- Moving beam of a two-axis plate carrier. It rides crosswise on two runners and carries the lengthwise guide and belt drive.
- Datum: centre of the front runner; x across, y to the rear.
- Runners below, at y = 0 and 250: M3 threads 3.5 deep, on 20 x 20.
- Guide rail on top, 12 wide, along x = 0 from y = -71.5 to 306.5. M3 screws at y = -57.5, 17.5, 92.5, 192.5, 292.5.
- M3 fixings on top: motor bracket (-17, 314 and 338); idler bracket (21, -71 and -61); sensor (19 and 38, 280); cable clip (-29, 334).
- Below: sensor flag (±10, 70).
- Cross belt's clamp: upright face at y = 164, M3 at x = -40 and -20.
- 4 mm stop pin at (11, -70.7).
- Load: 0.94 N·m bending at the front runner, plate out.
- Warm, dry chamber; 1,200 yearly.

Nearly everything bolts to its top or underside, so the stage is a flat 6 mm aluminium plate, cut by laser and then drilled, tapped and reamed. No bend can then tilt the guide.

The spine is 36 mm wide and 423 mm long, and tabs reach out only where a bracket, sensor, clip or belt clamp needs them. At the front runner's sunk holes at least 23 mm of width is left: 940 / (23 x 6² / 6) = 6.8 MPa, before the rail on top helps.

The runner screws sit beside the rail. Their 6.5 mm sinks are 1 mm deep, so M3 x 8 button heads get 3 mm of the runners' 3.5 mm thread instead of 2. The heads stand only 0.65 mm proud, under the moving runner.

The cross belt's clamp screws into the plate's edge, where M3 leaves 1.5 mm of metal above and below. The stop pin's hole is reamed to 3.975 mm for a press fit.

CAD program (build123d, mm):

```python
"""Stage. The brief's datum, the centre of the front runner, lies here at x = 88, y = -130; z counts up from the underside."""

from functools import cache
from math import radians, tan
from build123d import *

UP = (0, 0, 1)
FRONT = (0, -1, 0)
CUT = Mode.SUBTRACT
PITCH = {3: 0.5, 4: 0.7, 5: 0.8, 6: 1, 12: 1}
CLEAR = {3: 3.4, 4: 4.5, 6: 6.6}
LEAD_CLIP_SCREW = 8
STAGE_CLIP_X = 59
GUIDES = {12: (8, 13, 27, 45.4, 20, 20, 25), 9: (6.5, 10, 20, 28.9, 10, 15, 20)}  # MGN12H, MGN9C: rail, height, width, length, hole pitches
SINK_D = 6.5
STAGE_SINK = 1
STOP_HOLE = 3.975
STAGE_T = 6
PARK_Y = -120
FEED = (-186, 141)
RAIL_X = 88
RUNNER_Y = 130
X_RAILS_Y = (-130, 120)
Y_RAIL_AT = PARK_Y + RUNNER_Y + sum(FEED) / 2
Y_RAIL_SCREWS = (-175, -100, -25, 75, 175)
PULLEY_R = 5.35
BELT_T = 1.4
IDLER_H = 6
BELT_RUN = PULLEY_R + BELT_T / 2
X_BELT_Y = 25
Y_SPAN, Y_BELT_X, Y_MOTOR_X, BRACKET_T = 196, 116, 100, 3
CLAMP_T, CLAMP_REACH, CLAMP_HOLES = 3, 10, [(-10, 0), (10, 0)]
X_CLAMP, Y_CLAMP = (58, X_BELT_Y + BELT_RUN), (Y_BELT_X - CLAMP_REACH, 138)
FLAG_OFFSET = 10.5
X_FLAG_Y = -60
SENSOR_HOLES = [(0, -9.5), (0, 9.5)]
SENSOR_HOLES_X = [(y, x) for x, y in SENSOR_HOLES]
Y_SENSOR = (Y_CLAMP[0] + FLAG_OFFSET, 150)
MOTOR_FOOT, IDLER_FOOT = [(-29, -12), (-29, 12)], [(-13, -5), (-13, 5)]  # the motor's screws stand clear of its back


def slope(degrees):
    return tan(radians(degrees))


def at(point, way=UP):
    return Location(Plane(point, z_dir=way))


def on(z, points, origin=(0, 0)):
    """A pattern on a level face."""
    return [(origin[0] + x, origin[1] + y, z) for x, y in points]


def facing(y, points, origin=(0, 0)):
    """A pattern (x, z) on a face that looks along y."""
    return [(origin[0] + x, y, origin[1] + z) for x, z in points]


def runner_holes(size):
    along, across = GUIDES[size][4:6]
    return [(x * along / 2, y * across / 2) for x in (-1, 1) for y in (-1, 1)]


def pad(x, y, z, r=0, mode=Mode.ADD, taper=0):
    """A rectangle between bounds with corners of radius r, extruded from z[0] to z[1]."""
    with BuildSketch(Plane.XY.offset(z[0])) as outline:
        with Locations((sum(x) / 2, sum(y) / 2)):
            RectangleRounded(x[1] - x[0], y[1] - y[0], r) if r else Rectangle(x[1] - x[0], y[1] - y[0])
    extrude(outline.sketch, z[1] - z[0], taper=taper, mode=mode)


def span(width, middle=0):
    return middle - width / 2, middle + width / 2


def boss(points, way, d, height, taper=0, mode=Mode.ADD):
    with Locations(*[at(p, way) for p in points]):
        stand = (Align.CENTER, Align.CENTER, Align.MIN)
        Cone(d / 2, d / 2 - height * slope(taper), height, align=stand, mode=mode) if taper else Cylinder(d / 2, height, align=stand, mode=mode)


def drill(points, way, d, depth, taper=0):
    """Holes into a face that looks toward way."""
    boss(points, -Vector(way), d, depth, taper, CUT)


def tap(points, way, d, depth):
    """Blind threads, with the core hole running on below them."""
    drill(points, way, d, depth)
    drill(points, way, d - PITCH[d], depth + 3 * PITCH[d])


Y_STOP = (RAIL_X + 11, PARK_Y + RUNNER_Y + FEED[0] - GUIDES[12][3] / 2 - 2)
Y_MOTOR_AT, Y_IDLER_AT = (Y_MOTOR_X, Y_SPAN), (Y_BELT_X + IDLER_H, -Y_SPAN)
X_RUNNER_FIXING = [(RAIL_X + x, rail + y) for rail in X_RAILS_Y for x, y in runner_holes(12)]
Y_RAIL_FIXING = [(RAIL_X, Y_RAIL_AT + y) for y in Y_RAIL_SCREWS]


@cache
def make_stage():
    tab_y = X_CLAMP[1] + CLAMP_T
    with BuildPart() as stage:
        pad((RAIL_X - 16, RAIL_X + 20), (-Y_SPAN - 10, Y_SPAN + 21), (0, STAGE_T), 3)
        pad((RAIL_X, Y_IDLER_AT[0] + BRACKET_T), span(20, -Y_SPAN), (0, STAGE_T), 3)
        pad((STAGE_CLIP_X - 5, RAIL_X), (Y_SPAN - 18, Y_SPAN + 21), (0, STAGE_T), 3)
        pad((RAIL_X, Y_SENSOR[0] + 14), span(14, Y_SENSOR[1]), (0, STAGE_T), 3)
        pad((X_CLAMP[0] - 15, RAIL_X), (tab_y, tab_y + 14), (0, STAGE_T))
        drill(on(STAGE_T, X_RUNNER_FIXING), UP, CLEAR[3], STAGE_T)
        drill(on(STAGE_T, X_RUNNER_FIXING), UP, SINK_D, STAGE_SINK)
        feet = on(STAGE_T, MOTOR_FOOT, Y_MOTOR_AT) + on(STAGE_T, IDLER_FOOT, Y_IDLER_AT) + on(STAGE_T, CLAMP_HOLES, (RAIL_X, X_FLAG_Y))
        drill(on(STAGE_T, Y_RAIL_FIXING + [(STAGE_CLIP_X, Y_SPAN + LEAD_CLIP_SCREW)]) + feet + on(STAGE_T, SENSOR_HOLES_X, Y_SENSOR), UP, 3, STAGE_T)
        drill(on(STAGE_T, [Y_STOP]), UP, STOP_HOLE, STAGE_T)
        tap(facing(tab_y, CLAMP_HOLES, (X_CLAMP[0], STAGE_T / 2)), FRONT, 3, 7)
    return stage.part


result = make_stage()
```
